Each end of our robot's link turns on a pair of 20 x 42 x 15 tapered roller bearings, and a ring between their inner rings sets the preload. Please design that ring.

The pin through it measures 19.98 mm. The outer rings sit in the link on either side of a land with a 37 mm hole. The inner rings' facing ends are 27 mm across and stand nominally 2 mm apart. A nut squeezes the whole stack with about 25 kN, and that force must not pass through the rollers. The bearings want 0.02 mm of preload, and each pair comes out slightly different.

The joint rocks under up to 40 kN and is greased. There are two rings in each robot, so 600 a year.

The ring's length is the preload, so everything serves that. It is turned and parted from 42CrMo4 bar, then both faces are ground, nominally to 2 mm and in practice to suit the measured pair with 0.02 mm of preload.

The outside is 27 mm, matching the ends of the inner rings. That uses all the face there is and stays 5 mm clear of the land round it. With a 20.2 mm bore the area is 252 mm², so 25 kN presses with 99 MPa. Steel 2 mm long shortens by only 0.001 mm under that. The inner rings give more: at roughly 80 MPa, the 7.5 mm between the middle of each raceway and our ring shortens by 0.003 mm. Together that is 0.007 mm, a third of the preload, and the raceways also swell a little, which tightens the bearings further. So the pair is measured in its link under the nut's full pull, on a trial ring long enough to leave some end play. The final ring is shorter than the trial ring by that play plus 0.02 mm.

The bore has 0.2 mm of play on the pin. The ring needs no centring, and it must never hang up when the pin is pushed through by hand.

The model, in CadQuery:

```python
"""Cone spacer."""

import cadquery as cq

EYE_HALF = 16
PIN_D = 20
LINK_BEARING = (PIN_D, 42, 15)  # 32004 X
CONE_GAP = 2 * (EYE_HALF - LINK_BEARING[2])

result = cq.Workplane("XY").circle(27 / 2).circle((PIN_D + 0.2) / 2).extrude(CONE_GAP)
```
